A fixed stop is needed inside the shoulder joint of a laser cladding robot, to end the link's swing just beyond its range while holding the drive's peak of 1,960 N m. It stands on the flat rim of a reducer case, 189 mm across, through which a 160 mm body rises; the case's M8 screws lie on a 174 mm circle, the nearest two 22.5° either side of the stop's middle. Above the rim the turning hub leaves 37 mm of height and a radius of 100 mm. Each end carries a polyurethane pad, 15 mm wide radially, 24 mm high and 8 mm thick, centred at radius 89 mm and 21 mm above the rim, with its struck face on a radial plane 40° from the middle. A cast rib in the hub strikes it; the rib's flank, rounded at its edges, reaches in to radius 84 mm and down to 11 mm above the rim. We need 40 a year.

The blow is 1,960 / 0.089 = 22 kN, taken on a narrow rim, so the block is 42CrMo4, milled from flat bar. It is a ring segment from radius 80.5 to 96.5 mm and 33 mm high. That clears the reducer's body by 0.5 mm, the hub's wall by 3.5 mm and its floor by 4 mm.

Two longer case screws hold it, so the case needs no new holes. If friction gives way, they shear, and not equally: the push passes 27.4 mm from the point midway between them, and they stand 66.6 mm apart. To its half of the push, 11 kN, the nearer screw adds 22 × 27.4 / 66.6 = 9.1 kN from the twist, at 50° to it, which makes 18.2 kN. That is 18,200 / 36.6 = 500 MPa, which class 12.9 stands, as it shears at about 0.6 × 1,220 = 730 MPa. Their heads sink 8 mm into 14 mm counterbores. These would break through the inner face and leave a feather edge, so a rebate of 166 mm diameter opens them cleanly.

The ends are flat for gluing the pads. The hub's rib covers at most 12.5 x 22 mm of a pad, so at full load the pad sees at least 22,000 / 275 = 80 MPa, and must be renewed after a hard hit.

The model, in CadQuery:

```python
"""A2 stop block."""

import math
import cadquery as cq

CLEAR = {3: 3.4, 4: 4.5, 5: 5.5, 6: 6.6, 8: 9, 10: 11, 12: 13.5, 16: 17.5}
SINK = {3: 6.5, 4: 8, 5: 9.5, 6: 11, 8: 14, 10: 17.5, 12: 20}
MAIN_CYCLO_BODY = 160
MAIN_CYCLO_PCD = 174
MAIN_CYCLO_SCREW = 8
CASE_SCREWS = 8
A2_STOP_R = 96.5
A2_STOP_HEIGHT = 33
A2_STOP_HALF = 40  # half: the angle from the block's middle to a pad's face
HUB_PAD = (15, 24, 8)
STOP_SINK_DEPTH = 8
STOP_PLAY = 0.5
A2_STOP_REBATE = 166  # its counterbores open into this rebate, and so leave no feather edge


def polar(r, angle):
    return r * math.cos(math.radians(angle)), r * math.sin(math.radians(angle))


def stop_screws():
    """The two of a reducer's case screws that lie beside its x."""
    return [polar(MAIN_CYCLO_PCD / 2, a) for a in (-180 / CASE_SCREWS, 180 / CASE_SCREWS)]


def stop_block():
    """It stands on the rim of a reducer's case, under two of its screws."""
    # The pads' faces bound a wedge, set in from the radial lines by the pads' thickness
    tip = HUB_PAD[2] / math.sin(math.radians(A2_STOP_HALF))
    x, y = polar(2 * A2_STOP_R, A2_STOP_HALF)
    wedge = (
        cq.Workplane("XY")
        .polyline([(tip, 0), (tip + x, -y), (tip + x, y)])
        .close()
        .extrude(A2_STOP_HEIGHT)
    )
    return (
        cq.Workplane("XY")
        .circle(A2_STOP_R)
        .circle(MAIN_CYCLO_BODY / 2 + STOP_PLAY)
        .extrude(A2_STOP_HEIGHT)
        .intersect(wedge)
        .faces(">Z")
        .workplane(origin=(0, 0, A2_STOP_HEIGHT))
        .pushPoints(stop_screws())
        .cboreHole(CLEAR[MAIN_CYCLO_SCREW], SINK[MAIN_CYCLO_SCREW], STOP_SINK_DEPTH)
    )


def make_a2_stop_block():
    rebate = (
        cq.Workplane("XY", origin=(0, 0, A2_STOP_HEIGHT - STOP_SINK_DEPTH))
        .circle(A2_STOP_REBATE / 2)
        .extrude(STOP_SINK_DEPTH)
    )
    return stop_block().cut(rebate)


result = make_a2_stop_block()
```
